Four of these in each quadcopter hold the frame plate 26 mm above the bottom cover, so 12,000 a year. Each passes through plastic bores that are 5.3 mm at their narrowest. An M3 x 8 button screw enters from above through the 3 mm frame, another from below through the 1.5 mm cover. Landing loads go through the plastic round it. When the guard snags a gate, though, the standoff may be pulled lengthwise with 102 N. Pupils will take the screws out many times. Outdoor use, dry.

Repeated screwing wants metal threads, and weight matters in the air, so this is 6061 aluminium, turned from 5 mm bar and anodised. The bar's own diameter clears the 5.3 mm bores, and only the ends need work.

The length of 26 mm is the spacing itself. Each end is tapped M3 for 8 mm. The upper screw reaches 5 mm in and the lower one 6.5 mm, so neither bottoms. The drill goes to 10.5 mm plus its point, which leaves about 3.5 mm solid in the middle.

Round the thread the section is 12.6 mm², so 102 N gives about 8 MPa. Chamfers of 0.3 mm help it into the bores. It has no spanner flats; pupils hold it in soft-jawed pliers for the first screw.

The model, in FreeCAD:

```python
"""Standoff. Tapped M3 at both ends."""

import math

import FreeCAD as App
import Part
from FreeCAD import Vector

STANDOFF_D, STANDOFF_L, STANDOFF_THREAD, STANDOFF_DRILLED, STANDOFF_EDGE = 5, 26, 8, 10.5, 0.3

standoff = Part.makeCylinder(STANDOFF_D / 2, STANDOFF_L)
standoff = standoff.makeChamfer(STANDOFF_EDGE, [e for e in standoff.Edges if isinstance(e.Curve, Part.Circle)])

point = 1.25 / math.tan(math.radians(59))
bore = Part.makeCylinder(1.5, STANDOFF_THREAD).multiFuse([
    Part.makeCylinder(1.25, STANDOFF_DRILLED),
    Part.makeCone(1.25, 0, point, Vector(0, 0, STANDOFF_DRILLED)),
]).removeSplitter()
top_bore = bore.rotated(Vector(0, 0, 0), Vector(1, 0, 0), 180).translated(Vector(0, 0, STANDOFF_L))
standoff = standoff.cut(bore).cut(top_bore)

result = standoff.removeSplitter()
Part.show(result)
```
